- It covers, spaces and insulates the copper bars that join a servo motor's coils, and holds the resin that pots them.
- Datum: the stator stack's end face and axis. All bars are 1.2 mm thick and stand on edge from 18 to 22 mm out.
- Nine links start every 30° from 60° to 300°. From its start angle each runs through (71, 8.8), (71, 17), (46.7, 46.7), (17, 55.9) and (8.8, 55.9).
- One star bar runs from (71, 8.8) turned −30°, through radius 73.5 at −15° and +15°, to (71, 13.8) turned +30°.
- Three 3.2 mm leads leave away from the stack, at 55.8 mm radius and 48°, 78° and 108°.
- Room: coils and a sensor end 16.8 mm out, and leads cross from 25 mm. Only the coils' 24 flat tails, 4 x 1.2 mm, go on to 22 mm, beside the bars' ends and under the leads, between 54.8 and 74 mm radius. A housing wall lies at 77.4 mm radius, and wires run at 46 mm.
- 480 V between bars; 130 °C.
- 6,000 a year.

Bars at different voltages need fixed gaps before the resin sets, and the resin needs a vessel. A ring-shaped trough does both. It is filled with stiff paste and pushed over the welded bars from the open side.

The ring is 102.8 mm inside, 153 mm outside and 6.8 mm high, which fits between the sensor wires and the housing. Its 1.8 mm walls leave a trough 5 mm deep, so the 4 mm bars sink in with 1 mm to spare.

Each long straight of a bar meets a fork of two prongs, 6 mm long and 3 mm high, twenty forks in all. The gap, 1.4 mm at the prongs' roots, leaves 0.1 mm on each side of the bar. That is too little to find bent and welded bars, which can stand 0.3 mm off: square tips would land on them by 0.2 mm. So the tips have a 0.6 mm chamfer on the side of the gap, which takes in a bar up to 0.7 mm off. Three curved slots in the floor, 4 mm wide and about 18° long over their round ends, let the leads out and forgive small errors in their angle.

PPS with 40% glass keeps its shape at 130 °C and flows into thin prongs. The trough's walls have 1.5° of draft, and the core that forms them pulls straight out. Prongs without draft would drag in the core, so they have 0.5° on each face, which thins their tips by 0.05 mm.

The model, in CadQuery:

```python
"""Connection ring. After welding, it is filled with a stiff resin paste and pushed over the bars.

Z = 0 is its open rim, 17 mm out from the stack's end face, and Z points away from the stack.
"""

import math
import cadquery as cq

DRAFT = 1.5
TEETH = 12
WIRE_T = 1.2
WIRE_PITCH = 1.3
COIL_TURNS = 14
COIL_R = 11.3
COIL_AT = 54.65
RING_BORE, RING_D, RING_H, RING_WALL = 102.8, 153, 6.8, 1.8  # the connection ring
LEAD_SLOT_W, LEAD_SLOT_ARC, PHASE_ANGLES = 4, 14, (60, 90, 120)  # over the first coils of U, V and W
FORK_L, FORK_T, FORK_H, FORK_PLAY = 6, 1.2, 3, 0.1
FORK_LEAD, FORK_DRAFT = 0.6, 0.5  # the tips' chamfer finds bars that stand a few tenths off
LINK_FROM = 8.8
LINK_KNEE = 17
LINK_MIDDLE = 66
SLOPE = math.tan(math.radians(DRAFT))
OUTER_TAIL = COIL_AT + (COIL_TURNS - 0.5) * WIRE_PITCH


def polar(radius, angle):
    return radius * math.cos(math.radians(angle)), radius * math.sin(math.radians(angle))


def turned_by(point, angle):
    c, s = polar(1, angle)
    return point[0] * c - point[1] * s, point[0] * s + point[1] * c


TOOTH_ANGLES = [360 * k // TEETH for k in range(TEETH)]
LINK_ANGLES, STAR_ANGLES = TOOTH_ANGLES[2:-1], (-30, 0, 30)  # the coils whose outer tails go on to the third coil, and those that end in the star


def link_corners():
    """From the inner face of one coil's outer tail to the outer face of the inner tail of the third coil on."""
    outer, inner = OUTER_TAIL - WIRE_T, COIL_AT + WIRE_T
    return [(outer, LINK_FROM), (outer, LINK_KNEE), polar(LINK_MIDDLE, 45), (LINK_KNEE, inner), (LINK_FROM, inner)]


def star_corners():
    """Along the inner faces of the last three outer tails."""
    outer = OUTER_TAIL - WIRE_T
    knee = (outer, outer * math.tan(math.pi / TEETH))
    return [turned_by(p, a) for p, a in zip(((outer, LINK_FROM), knee, knee, (outer, 2 * COIL_R - LINK_FROM)), (STAR_ANGLES[0], *STAR_ANGLES))]


def ring_form(inset):
    """The connection ring's outside, or with inset its trough, which is open toward the coils."""
    inner, outer, high = RING_BORE / 2 + inset, RING_D / 2 - inset, RING_H - inset
    return (
        cq.Workplane("XZ")
        .polyline([(inner, 0), (outer, 0), (outer - high * SLOPE, high), (inner + high * SLOPE, high)])
        .close()
        .revolve(360, (0, 0, 0), (0, 1, 0))
        .faces(">Z")
        .edges()
        .fillet(0.4 if inset else 0.8)
    )


def fork_prong():
    """One prong of a fork astride X, from its root at z = 0 down to its tip, which is chamfered toward the gap."""
    gap = WIRE_T / 2 + FORK_PLAY
    sections = []
    for z, lead in ((-FORK_H, FORK_LEAD), (FORK_LEAD - FORK_H, 0), (0, 0)):
        lean = -z * math.tan(math.radians(FORK_DRAFT))
        along, near, far = FORK_L / 2 - lean, gap + lean + lead, gap + FORK_T - lean
        corners = [(-along, near, z), (along, near, z), (along, far, z), (-along, far, z)]
        sections.append(cq.Wire.makePolygon([cq.Vector(*p) for p in corners], close=True))
    return cq.Solid.makeLoft(sections, True)


def lead_slot():
    """The opening for one lead, centred on +X, from the trough's floor up."""
    radius, half_w, half_arc = math.hypot(COIL_AT, COIL_R), LEAD_SLOT_W / 2, LEAD_SLOT_ARC / 2
    return (
        cq.Workplane("XY", origin=(0, 0, RING_H - RING_WALL))
        .moveTo(*polar(radius + half_w, -half_arc))
        .threePointArc((radius + half_w, 0), polar(radius + half_w, half_arc))
        .threePointArc(turned_by((radius, half_w), half_arc), polar(radius - half_w, half_arc))
        .threePointArc((radius - half_w, 0), polar(radius - half_w, -half_arc))
        .threePointArc(turned_by((radius, -half_w), -half_arc), polar(radius + half_w, -half_arc))
        .close()
        .extrude(RING_WALL)
    )


def ring_trough():
    """The trough, less a fork on each long straight of the links and the star bar; the three leads leave it through slots in its floor."""
    bars = [[turned_by(p, a) for p in link_corners()] for a in LINK_ANGLES] + [star_corners()]
    straights = [(a, b) for bar in bars for a, b in zip(bar, bar[1:]) if math.dist(a, b) > 4 * FORK_L]
    floor, tail = RING_H - RING_WALL, -math.degrees(math.atan2(COIL_R, COIL_AT))
    prong = fork_prong()
    opposite = prong.rotate(cq.Vector(0, 0, 0), cq.Vector(0, 0, 1), 180)
    prongs = []
    for (ax, ay), (bx, by) in straights:
        dx, dy = bx - ax, by - ay
        fork = cq.Location(cq.Plane((ax + 0.4 * dx, ay + 0.4 * dy, floor), (dx, dy, 0), (0, 0, 1)))
        prongs += [prong.moved(fork), opposite.moved(fork)]
    trough = ring_form(RING_WALL).cut(cq.Workplane("XY").newObject(prongs))
    slot = lead_slot()
    for angle in PHASE_ANGLES:
        trough = trough.union(slot.rotate((0, 0, 0), (0, 0, 1), angle + tail))
    return trough


result = ring_form(0).cut(ring_trough())
```
